At the outer end of a long wing a rib closes the structure and carries a hollow, curved tip, 300 mm long, that is bonded to the rib's outer face by way of a flat plug. At the limit load the tip lifts with about 50 N, some 135 mm out. The wing's section here, to the inner faces of its 0.8 mm plywood skins, has a 184 mm chord, 14% thickness and 3.5% camber. Webs 3 mm thick, slotted from above to half their height to take the rib, end in it, 55 and 125 mm behind the leading edge; the front one has caps 8 mm wide and 3 mm thick along its upper and lower edges. Twelve ribs are made a year.

The tip's 50 N at 135 mm is a moment of about 7 N m, and the section is only 26 mm high. The rib therefore needs a broad face for glue and some stiffness across it more than it needs strength.

I take 6 mm plywood: it bonds well to the wooden webs and skins, and gives the skins' ends a 6 mm land to be glued to. It is laser-cut with nothing to follow.

The outline stays 0.2 mm inside the skins for glue and stops at 94% of the chord, where the section gets too thin to be of use. Notches clear the caps, and slots from below drop over both webs. An 11 mm hole near the nose and a 44 by 10 mm slot at mid-chord leave most of the face for the bond.

The part in build123d (millimetres):

```python
"""Tip rib."""

import math
from build123d import *

GLUE = 0.2
PYLON_W = 85
THIN_PLY = 3
THICK_PLY = 6
HEAVY_PLY = 9
ROOT, PANEL, BAY_END, TIP_JOINT = PYLON_W + 0.1, 2640, 3885, 4690
ROOT_CHORD, PANEL_CHORD, TIP_CHORD = 450, 318, 184
WING_FOIL = (0.14, 0.035)
FOIL_BREAKS = (0, 0.004, 0.016, 0.045, 0.1, 0.19, 0.3, 0.45, 0.65)  # a section is a chain of arcs between these
NOSE_WEB = 0.17
SPAR = 0.3
MIDDLE_WEB = 0.48
REAR_SPAR = 0.68
HINGE = 0.75
CAP, CAP_WIDTHS, CAP_SINK = 3, (27, 22, 8), (0.28, 0.2)  # spar caps at root, panel joint and tip
METAL_RIB, LEAD_WAY, LEAD_HOLE = 4, (-0.54, 0.031), 12  # four ribs take the panel joiner's couple; the servo lead's place is in parts of the chord
RIBS = {"root": (ROOT + HEAVY_PLY / 2, HEAVY_PLY), "sleeve": (440, HEAVY_PLY), "inner": (930, THIN_PLY), "middle": (1420, THIN_PLY),
        "outer": (1910, THIN_PLY), "anchor": (2400, METAL_RIB), "joint": (PANEL - METAL_RIB / 2, METAL_RIB), "panel": (PANEL + METAL_RIB / 2, METAL_RIB),
        "socket": (2873.5, METAL_RIB), "lock": (2880, HEAVY_PLY), "servo": (3196, THIN_PLY), "horn": (3275, THIN_PLY), "bay": (3570, THIN_PLY),
        "seam": (BAY_END, THICK_PLY), "end": (4290, THIN_PLY), "tip": (TIP_JOINT - THICK_PLY / 2, THICK_PLY)}  # station, thickness
JOINER_AT = (-165, 15)
ROOT_SOCKET_D = 47
YOKE = 3
YOKES = {f"{rib} yoke": (RIBS[rib][0] + side * (RIBS[rib][1] + YOKE) / 2, YOKE) for rib, side in (("root", 1), ("sleeve", -1))}  # station, thickness
OUTER_JOINER_AT = (-126, 10.5)
OUTER_JOINER_D = 28
SLEEVE = 1.5
ROOT_PINS = ((-55, 11), (-282, 12))
PANEL_PINS = ((-42, 8), (-196, 8.5))
PIN_D = 8
ROOT_PLUG_AT, PANEL_PLUG_AT, PLUG_D = (-245, 14), (-167, 10), 12
AILERON = (PANEL + 1.5, BAY_END - THICK_PLY / 2 - 1.5)
HINGE_DEPTH = 1.7
HORN_Y = 3250
HATCH_FRAME = (88, 58, 3)
HATCH_Z = -12
ALONG = Plane.XZ.location


def point(place, x=0.0, y=0.0, z=0.0):
    return (place * Pos(x, y, z)).position


def seen_from(place, spot):
    """A point in the axes of a placed piece."""
    return Plane(place).to_local_coords(Vector(spot))


def chord_at(y):
    (y0, c0), (y1, c1) = ((ROOT, ROOT_CHORD), (PANEL, PANEL_CHORD)) if y <= PANEL else ((PANEL, PANEL_CHORD), (TIP_JOINT, TIP_CHORD))
    return c0 + (c1 - c0) * (y - y0) / (y1 - y0)


def foil_point(foil, chord, s, face, wall=0.0):
    """A point of a section's upper (face 1) or lower (-1) side at the part s of its chord, wall outside the skin's inner face."""
    def plain(s):
        half = 5 * foil[0] * (0.2969 * math.sqrt(s) - 0.126 * s - 0.3516 * s ** 2 + 0.2843 * s ** 3 - 0.1036 * s ** 4)
        return Vector(-s, 0, foil[1] * (1 - ((s - 0.3) / (0.3 if s < 0.3 else 0.7)) ** 2) + face * half) * chord
    if s in (0, 1):
        return Vector(wall, 0, 0) if s == 0 else Vector(-chord - 0.7 * wall, 0, 0.7 * face * wall)
    way = (plain(1.001 * s) - plain(0.999 * s)).normalized()
    return plain(s) + Vector(way.Z, 0, -way.X) * face * wall


def wing_point(y, s, face, wall=0.0):
    return foil_point(WING_FOIL, chord_at(y), s, face, wall) + Vector(0, y, 0)


def cap_face(y, face):
    """Height of a spar cap's outer face."""
    return wing_point(y, SPAR, face).Z - face * CAP_SINK[face < 0]


def hinge_place(y):
    """On the aileron's hinge line: x forward, y down, z outward."""
    a, b = (wing_point(end, HINGE, 1, -HINGE_DEPTH) for end in (PANEL, BAY_END))
    return Plane(wing_point(y, HINGE, 1, -HINGE_DEPTH), (b - a).cross(Vector(0, 0, 1)), b - a).location


def along_skin(place, y, s, face):
    """The turn about a place's z that lays its x along the wing's skin."""
    a, b = (seen_from(place, wing_point(y, s + d, face)) for d in (0.02, -0.02))
    return Rot(0, 0, math.degrees(math.atan2(b.Y - a.Y, b.X - a.X)))


LOCKS = {"sleeve": (JOINER_AT, 1.5, 5), "lock": (OUTER_JOINER_AT, 2, 4)}  # the joiner's place, tilt, thread


def lock_axis(rib):
    """On the joiner's axis, with z toward the screw's head."""
    (x, z), tilt, _ = LOCKS[rib]
    return Pos(x, RIBS[rib][0], z) * Rot(0, 180 + tilt, 0)


def lock_seat(rib):
    y, thickness = RIBS[rib]
    edge = wing_point(y + thickness / 2, (0.7 - LOCKS[rib][0][0]) / chord_at(y), -1, -GLUE)
    return lock_axis(rib) * Pos(0, 0, seen_from(lock_axis(rib), edge).Z)


AILERON_AXIS = hinge_place(HORN_Y)
HATCH_Y = HORN_Y + HATCH_Z - 3
HATCH_MID = seen_from(AILERON_AXIS, wing_point(HATCH_Y, 0.5, -1, -0.8))
HATCH_PLACE = AILERON_AXIS * Pos(HATCH_MID.X, HATCH_MID.Y, HATCH_Z) * along_skin(AILERON_AXIS, HATCH_Y, 0.5, -1)


def foil_arcs(foil, chord, face, wall=0.0, at=(0, 0, 0), end=1, start=0):
    spot, breaks = lambda s: foil_point(foil, chord, s, face, wall) + Vector(at), (start, *(s for s in FOIL_BREAKS if start < s < end), end)
    return [Edge.make_three_point_arc(spot(a), spot((math.sqrt(a) + math.sqrt(b)) ** 2 / 4), spot(b)) for a, b in zip(breaks, breaks[1:])]


def rib_outline(foil, chord, gap=GLUE, lead=0.0, end=0.94):
    upper, lower = (foil_arcs(foil, chord, face, -gap, (lead, 0, 0), end) for face in (1, -1))
    return Plane.XZ.to_local_coords(Face(Wire([*upper, Edge.make_line(upper[-1] @ 1, lower[-1] @ 1), *lower])))


def cap_width(y):
    inner = y <= PANEL
    start, end = (ROOT, PANEL) if inner else (PANEL, TIP_JOINT)
    wide, narrow = CAP_WIDTHS[:2] if inner else CAP_WIDTHS[1:]
    return wide + (narrow - wide) * (y - start) / (end - start)


def web_edge(y, s, face):
    """Height of a web's upper or lower edge: the main web stands between the caps, the others between the skins."""
    return cap_face(y, face) - face * (CAP + 0.1) if s == SPAR else wing_point(y, s + math.copysign(THIN_PLY / 2, s - SPAR) / chord_at(y), face).Z - face * 0.1


def web_middle(y, s):
    return (web_edge(y, s, 1) + web_edge(y, s, -1)) / 2


def rib_face(name, side):
    """The inner (-1) or outer (1) face of a rib or yoke."""
    y, thickness = (RIBS | YOKES)[name]
    return y + side * thickness / 2


FOAM_WEBS = {"Inner nose web": (NOSE_WEB, rib_face("root", 1), rib_face("anchor", -1)), "Inner middle web": (MIDDLE_WEB, rib_face("root", 1), rib_face("anchor", -1)),
             "Outer nose web": (NOSE_WEB, rib_face("lock", 1), rib_face("seam", -1)), "Lock middle web": (MIDDLE_WEB, rib_face("lock", 1), rib_face("servo", -1) - 2),
             "Bay middle web": (MIDDLE_WEB, rib_face("horn", 1) + 6, rib_face("seam", -1))}  # part of the chord, inner and outer end


def halving(y, s, thickness):
    """The slot from below by which a rib sits on a web."""
    with BuildSketch() as slot:
        with Locations((-s * chord_at(y), web_middle(y, s) + 0.1)):
            Rectangle(THIN_PLY + GLUE + 0.06 * thickness, 60, align=(Align.CENTER, Align.MAX))
    return slot.sketch


def cap_notches(y, thickness):
    with BuildSketch() as notches:
        with Locations(*((-SPAR * chord_at(y), web_edge(y + thickness / 2, SPAR, face) + face * 10) for face in (1, -1))):
            Rectangle(cap_width(y) + 0.6, 20)
    return notches.sketch


PANEL_SOCKET_D = OUTER_JOINER_D + 2 * SLEEVE
SLEEVE_HOLE, OUTER_SLEEVE_HOLE = (JOINER_AT, ROOT_SOCKET_D + GLUE), (OUTER_JOINER_AT, PANEL_SOCKET_D + GLUE)
JOINT_HOLES = [OUTER_SLEEVE_HOLE, (PANEL_PLUG_AT, PLUG_D + GLUE), *((pin, PIN_D + GLUE) for pin in PANEL_PINS)]
RIB_HOLES = {"root": [SLEEVE_HOLE, (ROOT_PLUG_AT, PLUG_D + GLUE), *((pin, PIN_D + GLUE) for pin in ROOT_PINS)],
             "sleeve": [SLEEVE_HOLE], "anchor": [OUTER_SLEEVE_HOLE], "joint": JOINT_HOLES, "panel": JOINT_HOLES, "socket": [OUTER_SLEEVE_HOLE], "lock": [OUTER_SLEEVE_HOLE]}
GROMMET_RIBS = ("anchor", "socket")
LIGHTENING = {"root": (0.74, 0.81), "sleeve": (0.74, 0.81), "anchor": (0.21, 0.62, 0.74, 0.81), "joint": (0.21,), "panel": (0.21,), "socket": (0.21, 0.62)}  # holes, at parts of the chord
LIGHTENING_D = 0.65  # of the section's depth there


def lead_way(y):
    return tuple(part * chord_at(y) for part in LEAD_WAY)


def lock_in_rib(name):
    return ALONG.inverse() * Pos(0, -RIBS[name][0], 0) * lock_seat(name)


name = "tip"

y, thickness = RIBS[name]
outer = y + thickness / 2
chord, webs = chord_at(outer), [s for s, start, end in FOAM_WEBS.values() if start < y < end]
with BuildPart() as rib:
    with BuildSketch():
        add(rib_outline(WING_FOIL, chord, end=HINGE - 0.02 if PANEL < y < AILERON[1] else 0.94))
        add(cap_notches(y, thickness), mode=Mode.SUBTRACT)
        add([halving(y, s, thickness) for s in (SPAR, REAR_SPAR, *webs)], mode=Mode.SUBTRACT)
        for spot, d in RIB_HOLES.get(name, ()):
            with Locations(spot):
                Circle(d / 2, mode=Mode.SUBTRACT)
        for s in LIGHTENING.get(name, ()):
            top, foot = (wing_point(outer, s, face).Z for face in (1, -1))
            with Locations((-s * chord, (top + foot) / 2)):
                Circle(round(LIGHTENING_D * (top - foot)) / 2, mode=Mode.SUBTRACT)
        if name in ("servo", "horn"):  # these two carry the hatch frame
            a, b = (point(HATCH_PLACE, x, -HATCH_FRAME[2] - 0.1, y - HATCH_Y) for x in (HATCH_FRAME[0] / 2 + 6, -HATCH_FRAME[0] / 2 - 0.5))
            Polygon((a.X, a.Z), (b.X, b.Z), (b.X, b.Z - 10), (a.X, a.Z - 10), align=None, mode=Mode.SUBTRACT)
        if name not in ("root", "joint", "panel"):
            with Locations((-0.1 * chord, 0.02 * chord)):
                Circle(0.03 * chord, mode=Mode.SUBTRACT)
            short = name in RIB_HOLES or MIDDLE_WEB in webs
            with Locations(lead_way(y) if short else (-0.5 * chord, 0.032 * chord)):  # the servo lead's way in ribs nearer the root; no lead reaches the tip
                if name in GROMMET_RIBS:
                    Circle(LEAD_HOLE / 2, mode=Mode.SUBTRACT)
                else:
                    SlotOverall((0.07 if short else 0.24) * chord, 0.056 * chord, mode=Mode.SUBTRACT)
            if short and name not in RIB_HOLES:
                with Locations((-0.395 * chord, 0.034 * chord)):
                    Circle(0.042 * chord, mode=Mode.SUBTRACT)
    extrude(amount=thickness / 2, both=True)
    if name in LOCKS:
        with Locations(lock_in_rib(name)):
            Hole(LOCKS[name][2] / 2 + 0.25, 18)

result = rib.part
```
